An upright gas vessel of 304 stainless, about 7 kg with its centre of mass some 165 mm up, stands on a flat foot plate and touches it only in a ring of 61 mm diameter. That is too narrow for truck bumps of 4 g. Design a brace that ties the vessel's side to the foot. Each vessel gets two, opposite each other, so 400 vessels a year need 800.

Measure in mm from the vessel's axis and the foot's upper face. The vessel's lower head is 153.4 across. Its bottom is a dome of 120 radius, with its lowest point at height -4. A knuckle of 36 radius leads into a straight skirt, which runs from height 42.5 to a weld seam at 60. Keep off that seam.

The foot ends 85 from the axis where the brace stands. A nut sits 26 to one side of the brace's middle plane, and must be reached with a spanner.

The vessel would rock on its 61 mm ring, so the braces carry it at 85 mm from the axis, the full reach of the foot. Each is a flat upright plate, because a plate on edge is stiff against tipping in its own plane.

Its inner edge follows the head's dome, knuckle and skirt, so it can be welded along the whole curve. It rises to 54 mm. That gives 11.5 mm of contact with the straight skirt and stays 6 mm below the seam.

Toward the axis the space under the dome runs out to nothing. The plate therefore stops 45 mm from the axis, where it is still 4.8 mm high, and has no thin tip to burn away in welding.

It is cut by laser from 3 mm sheet, which leaves the nut free beside it. 304 matches the vessel for welding. A sideways bump of 4 g in the plates' own plane puts 7 × 4 × 9.81 × 165 / 130 = 349 N on each, or 349 / (40 × 3) = 2.9 MPa at the foot. A bump across that plane is worse: the vessel tips over the edge of its ring, 30.5 mm out, and the plates hold it down from the middle. That puts 7 × 4 × 9.81 × 165 / 30.5 / 2 = 743 N on each, or 743 / (40 × 3) = 6.2 MPa, still far below the 210 MPa or so at which 304 yields.

CAD program (CadQuery, mm):

```python
"""Adsorber rib, drawn lying down: x runs out from the vessel's axis, y runs up from the foot's upper face, and z runs through the plate.
The vessel's axis lies in the plate's middle plane, at z = 1.5. The rib reaches from the foot's edge up to the head's skirt."""

from math import sqrt
import cadquery as cq

DECK = 74
CHASSIS_T = 3
FLOOR = DECK + CHASSIS_T
FIT_UP = 0.2  # gap on each side between unmachined pieces that are welded together
VESSEL_D = 148
VESSEL_T = 2.5
HEAD_L = 64
CROWN_R = 120
KNUCKLE_R = 36
HEAD_D = VESSEL_D + 2 * (VESSEL_T + FIT_UP)
HEAD = (HEAD_D, HEAD_L, CROWN_R, KNUCKLE_R)
ADSORBER_SEAM = 142
ADSORBER_FOOT_T = 5
ADSORBER_FOOT_HALF = 85
RIB_T = 3
RIB_H = 54


def dish_line(d, height, crown, knuckle):
    """Skirt, knuckle and crown of a dished head, in radius and height."""
    hub_x = d / 2 - knuckle
    rise = sqrt((crown - knuckle) ** 2 - hub_x**2)
    hub_y = height - crown + rise
    reach = knuckle / (crown - knuckle)
    return (
        cq.Workplane("XY")
        .lineTo(d / 2, 0)
        .lineTo(d / 2, hub_y)
        .tangentArcPoint((hub_x + hub_x * reach, hub_y + rise * reach), relative=False)
        .tangentArcPoint((0, height), relative=False)
        .close()
    )


edge, root, seam = ADSORBER_FOOT_HALF, 45, ADSORBER_SEAM - FLOOR - ADSORBER_FOOT_T
head = dish_line(*HEAD).extrude(RIB_T).mirror("XZ", (0, seam / 2, 0))

result = (
    cq.Workplane("XY")
    .polyline([(root, 0), (edge, 0), (HEAD_D / 2 + RIB_T, RIB_H), (root, RIB_H)])
    .close()
    .extrude(RIB_T)
    .cut(head)
)
```
